A steel spring cup at the foot of each pull rod holds the spring that presses a breaker's contacts together. It needs a lid, which keeps the spring in and guides the plunger that compresses it.

Measure upward from the cup's mouth, which faces down. The cup has an M36 × 1.5 thread, 11 mm deep, and a flat face round it at least 42 mm across. The plunger's shank is 15.95 mm and leaves through the lid. Its head, 31.9 mm across, must rest on the lid 10 mm above the mouth; the spring then presses with 2.06 kN.

At each closing the plunger rises 3.7 mm off the lid. At each opening its head lands on the lid again and pulls the contacts apart. Nobody can grease it once the breaker is built.

Below the mouth, 25 mm are free. The lid is screwed in from there, and must not stick out sideways past the cup. 6,000 a year.

The plunger slides in this lid at every operation without fresh grease, so it is made of bronze, which runs well against steel. The 16 mm bore guides the shank over 13 mm.

The threaded part is 10 mm high, and its inner face sets the place of the plunger's head and so the spring's force. The head rests on about 600 mm²: 2,060 / 600 = 3.4 MPa, which leaves plenty for the blow at opening.

A flange, 42 mm across and 3 mm thick, stops against the cup's mouth, so the height doesn't depend on how far the thread is turned. A 3 mm relief beside the flange lets it seat flat. About 6 mm of full thread remain, or four turns.

Two 4 mm holes, 28 mm apart, take a pin spanner from below, so nothing has to stand out for a wrench. Thread locker goes on the thread, or the blows at opening could work the lid loose. Thread and bore are cut in one holding, which keeps the plunger in line with the cup.

CAD program (OpenSCAD, mm):

```openscad
// Cup cap.

$fn = 96;

FINE_PITCH = 1.5;
CUP_D = 42;
CUP_M = 36;
CUP_CAP_L = 10;
CUP_RELIEF = 33.7;
PLUNGER_D = 16;

flange = 3;
lead = 1;
eps = 0.01;

// Half the section of the cap: (radius, height), with chamfered ends.
module section() {
    difference() {
        polygon([
            [PLUNGER_D / 2, -flange],
            [CUP_D / 2 - lead, -flange],
            [CUP_D / 2, -flange + lead],
            [CUP_D / 2, 0],
            [CUP_M / 2, 0],
            [CUP_M / 2, CUP_CAP_L - lead],
            [CUP_M / 2 - lead, CUP_CAP_L],
            [PLUNGER_D / 2, CUP_CAP_L]
        ]);
        groove(CUP_RELIEF, 0, 2 * FINE_PITCH, CUP_D);
    }
}

module groove(d, start, width, outside) {
    translate([d / 2, start])
        square([(outside - d) / 2, width]);
}

difference() {
    rotate_extrude() section();
    for (s = [-1, 1])  // for a pin spanner
        translate([s * 14, 0, -flange - eps])
            cylinder(d = 4, h = 5 + eps);
}
```
